Two small cameras have to look where a water cannon points. Please design what holds them on the nozzle.

The datum is the middle of a milled flat on top of the nozzle's body. The flat is 22 mm long along the jet and 46 wide, with raised metal at both ends of its length. It has two M6 threads, 9 mm to either side of the middle. Each camera weighs 250 g, is 44 mm wide and 80 long, and fastens from below with two M5 screws, 20 mm apart across the jet. One goes on each side, level with the other, and the M6 screws must stay within reach from above.

Expect spray, foam and shocks of 10 g. We build 40 robots a year with one set each.

A flat strip does it. At 21 mm wide it drops into the 22 mm flat, whose raised ends keep it square to the jet while the screws are tightened.

The cameras' middles lie 50 mm out. Their inner edges are then 28 mm from the middle, which leaves the M6 heads open to a key. That makes the strip 144 mm long.

At 10 g a camera pulls with 25 N, 41 mm from the nearest M6 screw, so about 1 N m. Across that hole 14.4 mm of width is left, and in 4 mm sheet this gives 1000 / (14.4 × 4² / 6) = 26 MPa.

304 stainless needs no coating against spray and foam. The laser cuts the outline with 4 mm corners, two 6.6 mm holes and four of 5.5 mm. Tumbling takes off the sharp edges.

CAD program (CadQuery, mm):

```python
"""Camera bracket."""

import cadquery as cq

SIDES = {-1: "right", 1: "left"}
CLEARANCE = {3: 3.4, 4: 4.5, 5: 5.5, 6: 6.6, 8: 9, 10: 11, 12: 13.5, 16: 17.5}
CAMERA_Y, BRACKET_SCREW_Y = 50, 9

bracket = (
    cq.Workplane("XY")
    .rect(2 * (CAMERA_Y + 22), 21)
    .extrude(4)
    .edges("|Z")
    .fillet(4)
)
bracket = (
    bracket.faces(">Z")
    .workplane(origin=(0, 0, 4))
    .pushPoints([(s * BRACKET_SCREW_Y, 0) for s in SIDES])
    .hole(CLEARANCE[6])
)
bracket = (
    bracket.faces(">Z")
    .workplane(origin=(0, 0, 4))
    .pushPoints([(s * CAMERA_Y + d, 0) for s in SIDES for d in (-10, 10)])
    .hole(CLEARANCE[5])
)

result = bracket
```
